Screw presenters stand loose on flat risers and must be held lengthwise, yet lift out for service. One of these parts closes each end of a riser.

- Riser: 169 mm wide, 233 mm long, 15 mm high. Each end face has four M4 threads at half height, 25 and 72 mm to either side of the middle.
- Side fences, 5 mm thick, stand along both long sides and end flush with the riser.
- Presenter: 168 mm wide, 232 mm long, 3 kg. Its position must be adjustable within the 1 mm of play and then held.
- Controls on the presenter's front begin 30 mm above the riser and must stay free.
- A push of 50 N while screws are refilled must not shift it.
- Dry indoor use, 400 parts a year.

A flat strip does this job, so it is laser cut from 5 mm 6061 and drilled in a jig, then anodised.

It is 179 mm long, which covers the riser and the ends of both side fences. At 34 mm high it stands 19 mm above the riser, well below the controls. Four countersunk holes meet the riser's threads and leave the outside smooth.

Two M4 threads, 48 mm to either side of the middle, take set screws that press on the presenter 12 mm above the riser. With a pair at each end, the presenter is moved within its play and then gripped. The 5 mm thickness gives each set screw about six turns of thread.

A 50 N push bends the strip at the riser's edge by 50 x 12 = 600 N mm. Over 179 x 5² / 6 = 746 mm³ that is 0.8 MPa.

The model, in CadQuery:

```python
"""End fence, laid on its inner face: y is the height above the riser's underside, and z = 5 is the outside."""

import cadquery as cq

CLEARANCE = {3: 3.4, 4: 4.5, 5: 5.5, 6: 6.6, 8: 9}
PRESENTER_W = 168
RISER_T, FENCE_T, FENCE_H, FENCE_SET_Z = 15, 5, 34, 27
PRESENTER_PLAY = 1
RISER_W = PRESENTER_W + PRESENTER_PLAY
END_FENCE_X = (-72, -25, 25, 72)
FENCE_SET_X = (-48, 48)
SCREW_M = 4
CONE_D = round(2.24 * SCREW_M + 0.04, 1)


def make_end_fence():
    return (
        cq.Workplane("XY")
        .box(RISER_W + 2 * FENCE_T, FENCE_H, FENCE_T, centered=(True, False, False))
        # countersunk screw holes
        .faces(">Z").workplane(origin=(0, 0, 0))
        .pushPoints([(x, RISER_T / 2) for x in END_FENCE_X])
        .cskHole(CLEARANCE[SCREW_M], CONE_D, 90)
        # set screw threads, at their M size
        .faces(">Z").workplane(origin=(0, 0, 0))
        .pushPoints([(x, FENCE_SET_Z) for x in FENCE_SET_X])
        .hole(SCREW_M)
    )


result = make_end_fence()
```
